- Wheel centre for a small rover on sand, nine a year.
- Datum: tyre's middle at z = 0, with the outer side at −z.
- The tyre's beads need a seat 52 mm in diameter from z = −16.5 to 16.5. They are glued on.
- A metal bearing sleeve, 40 mm in diameter, sits from z = −9.5 to 18 and is bonded in from the +z side.
- A fixed tube, 30 mm in diameter, reaches in as far as z = −18.5 and must not rub.
- The motor drives through a 12 mm hexagon from z = −19 to −25.5. The wheel slides off it by hand.
- An 18.5 mm retaining clip bears on the outside at z = −25.5.
- Loads: 17.8 N of weight, and 0.8 N m at motor stall.

Tyre, bearings and drive sit at three diameters, and the rim has to join them. Printing it in PA12 forms the hollow section and the hexagon together.

The bead seat is a 2 mm wall between flanges of 57 mm diameter. Inside it a 44 mm hub holds the sleeve in a 40.2 mm bore, with 0.1 mm all round for glue. A 3 mm web joins the two at the outer side, and six 2 mm ribs support the seat along its length.

Past the sleeve the bore narrows to 32 mm, which forms a stop for the sleeve and still leaves 1 mm round the fixed tube. The outer end is a 36 mm cap with a 12.3 mm hexagon, 6.2 mm deep. It drives the wheel but leaves the centring to the bearings, and its chamfered inner edge helps the wheel onto the hub. The cap's flat face takes the clip.

The model, in build123d:

```python
"""Rim."""

from functools import cache
from build123d import *

LEAD_IN = 0.4
POCKET_PLAY = 0.3
GLUE_PLAY = 0.2
BEAD_D, BEAD_Z, RIM_D, RIM_Z = 52, 16.5, 57, 18.5
RIM_SPOKES, RIM_HUB_D, RIM_CAP_D, RIM_CAP_Z = 6, 44, 36, -25.5
BEARING_BORE = 30
BEARING_WIDTH = 4
BEARING_Z = (-8, 14)
BEARING_END = BEARING_Z[1] + BEARING_WIDTH
SLEEVE_D = 40
SLEEVE_LIP = 1.5
HUB_AF = 12
HUB_LENGTH = 6.5
HUB_Z = RIM_CAP_Z + HUB_LENGTH
UP = (Align.CENTER, Align.CENTER, Align.MIN)


def half_section(points):
    """A closed outline of (radius, z), to be revolved about z."""
    with BuildSketch(Plane.XZ) as section:
        with BuildLine():
            Polyline(*points, close=True)
        make_face()
    return section.sketch


@cache
def make_rim():
    bead, flange, hub, seat, cap = BEAD_D / 2, RIM_D / 2, RIM_HUB_D / 2, (SLEEVE_D + GLUE_PLAY) / 2, RIM_CAP_D / 2
    mouth, floor, room, inside = BEARING_END, BEARING_Z[0] - SLEEVE_LIP, BEARING_BORE / 2 + 1, HUB_Z - POCKET_PLAY
    with BuildPart() as rim:
        revolve(half_section([
            (0, RIM_CAP_Z), (cap - 1, RIM_CAP_Z), (cap, RIM_CAP_Z + 1), (cap, -RIM_Z),
            (flange, -RIM_Z), (flange, -BEAD_Z), (bead, -BEAD_Z), (bead, BEAD_Z), (flange, BEAD_Z), (flange, RIM_Z), (bead - 2, RIM_Z), (bead - 2, -BEAD_Z + 1),
            (hub, -BEAD_Z + 1), (hub, mouth), (seat + LEAD_IN, mouth), (seat, mouth - LEAD_IN), (seat, floor), (room, floor), (room, inside), (0, inside)]), Axis.Z)
        with Locations((0, 0, -BEAD_Z)):
            with PolarLocations((hub + bead - 2) / 2, RIM_SPOKES):
                Box(bead - hub - 1, 2, BEAD_Z + mouth - 0.5, align=UP)
        with BuildSketch(Plane.XY.offset(RIM_CAP_Z)):  # the 12 mm hexagon alone drives the wheel
            RegularPolygon((HUB_AF + POCKET_PLAY) / 2, 6, major_radius=False, rotation=30)
        extrude(amount=HUB_LENGTH, mode=Mode.SUBTRACT)
        chamfer(rim.edges().filter_by(GeomType.LINE).filter_by_position(Axis.Z, inside - 0.01, inside + 0.01), LEAD_IN)
    return rim.part


result = make_rim()
```
